People reach across a moving rubber track to the deck of a robot. Something must keep them from leaning on the right-hand track.

Datum: x forward from the drive axle, y outward from the robot's centre plane, heights from the deck.

- Fixing: nine M5 screws through the deck's edge at y 170, from x 46 aft at 114 mm pitch.
- A switch panel on the deck reaches out to y 160.
- The track runs from y 215 to 339. Its highest points are 100 mm below the deck.
- A hand pushing down with 100 N anywhere on the outer edge must leave no lasting bend.
- Edges are touched by bare hands.
- Mud, rain and sun; as light as the load allows.
- Needed: 20 a year.

One bent sheet covers the track's upper run and needs no bracket. It is 954 mm long and 3 mm thick, laser-cut and folded once. Its flat flange starts at y 161, just clear of the switch panel, and shares the deck's nine screws.

The skirt is 100 mm long, slopes down at 30° and ends at y 342, 53 mm below the deck. That leaves 47 mm over the track and covers its whole width. A 76 mm skirt would end at y 321, and a hand that slips off its edge could land on the bare outer 18 mm.

The sheet has no cut-outs: six of them, up to 184 mm long, would let a hand through to the track. Closed and with the longer skirt, the guard weighs 1.6 kg, 0.8 kg more than with cut-outs and the short skirt.

The rear corner is the weakest spot, as the last screw stands 12 mm from the end. If only the 24 mm of sheet round that screw carries the hand, it sees 100 N × 166 mm / 36 mm³ = 461 MPa at the deck's edge, y 176. 7075-T6 yields at about 500 MPa; 5052 would stay bent at 190. Sheet of 2.5 mm would see 664 MPa.

This hard alloy cracks in a tight fold, so the inside radius is 20 mm. Edges are broken 0.3 mm by brushing, then the guard is anodised.

The part in build123d (millimetres):

```python
"""Guard right. Here y points to the robot's left, so the guard lies at negative y."""

import math
from build123d import *

CLEAR = {3: 3.4, 4: 4.5, 5: 5.5, 6: 6.6, 8: 9.0}
EDGE_BREAK = 0.3  # on cut edges that a hand meets: by chamfer mill on plate and bar, by brush on sheet
BOW_X = 113
HULL_L = 1020
HULL_W = 350
MID_X = BOW_X - HULL_L / 2
OUT_Y = HULL_W / 2
LID_SCREW_IN, LID_SCREW_X0, LID_SCREW_PITCH, LID_SCREWS = 5, 46, 114, 9
# The skirt reaches past the track's outer edge, and has no openings for a hand
GUARD_X, GUARD_T, GUARD_IN_Y, GUARD_BEND_Y, GUARD_SKIRT = (-878, 76), 3, 161, 244, 100
GUARD_ANGLE, GUARD_BEND_R, GUARD_CORNER = 30, 20, 10
GUARD_SCREW_X = [LID_SCREW_X0 - LID_SCREW_PITCH * k for k in range(LID_SCREWS)]
GUARD_BEND_L = math.radians(GUARD_ANGLE) * (GUARD_BEND_R + GUARD_T / 2)


def guard_blank():
    """The left guard laid flat; y as on the deck."""
    edge = GUARD_BEND_Y + GUARD_BEND_L + GUARD_SKIRT
    with BuildSketch() as blank:
        with Locations((sum(GUARD_X) / 2, (GUARD_IN_Y + edge) / 2)):
            RectangleRounded(GUARD_X[1] - GUARD_X[0], edge - GUARD_IN_Y, GUARD_CORNER)
        with Locations(*[(x, OUT_Y - LID_SCREW_IN) for x in GUARD_SCREW_X]):
            Circle(CLEAR[5] / 2, mode=Mode.SUBTRACT)
    return blank.sketch


def make_guard_left():
    blank = guard_blank()
    strip = lambda y, width: blank & Face.make_rect(2 * HULL_L, width, Plane((MID_X, y + width / 2, 0)))
    hinge = Axis((0, GUARD_BEND_Y, -GUARD_BEND_R), (-1, 0, 0))
    with BuildPart() as guard:
        extrude(strip(0, GUARD_BEND_Y), GUARD_T, dir=(0, 0, 1))
        revolve(guard.faces().filter_by(Axis.Y).group_by(Axis.Y)[-1], hinge, GUARD_ANGLE)
        skirt = strip(GUARD_BEND_Y + GUARD_BEND_L, 2 * GUARD_SKIRT).moved(Location((0, -GUARD_BEND_L, 0)))
        add(extrude(skirt, GUARD_T, dir=(0, 0, 1), mode=Mode.PRIVATE).rotate(hinge, GUARD_ANGLE))
        skins = [face for face in guard.faces() if not any(math.isclose(edge.length, GUARD_T, abs_tol=0.001) for edge in face.edges())]
        borders = [edge for face in skins for edge in face.edges() if not edge.is_closed]
        chamfer([edge for edge in borders if borders.count(edge) == 1], EDGE_BREAK)
    return guard.part


with BuildPart() as guard:
    add(mirror(make_guard_left(), Plane.XZ, mode=Mode.PRIVATE))

result = guard.part
```
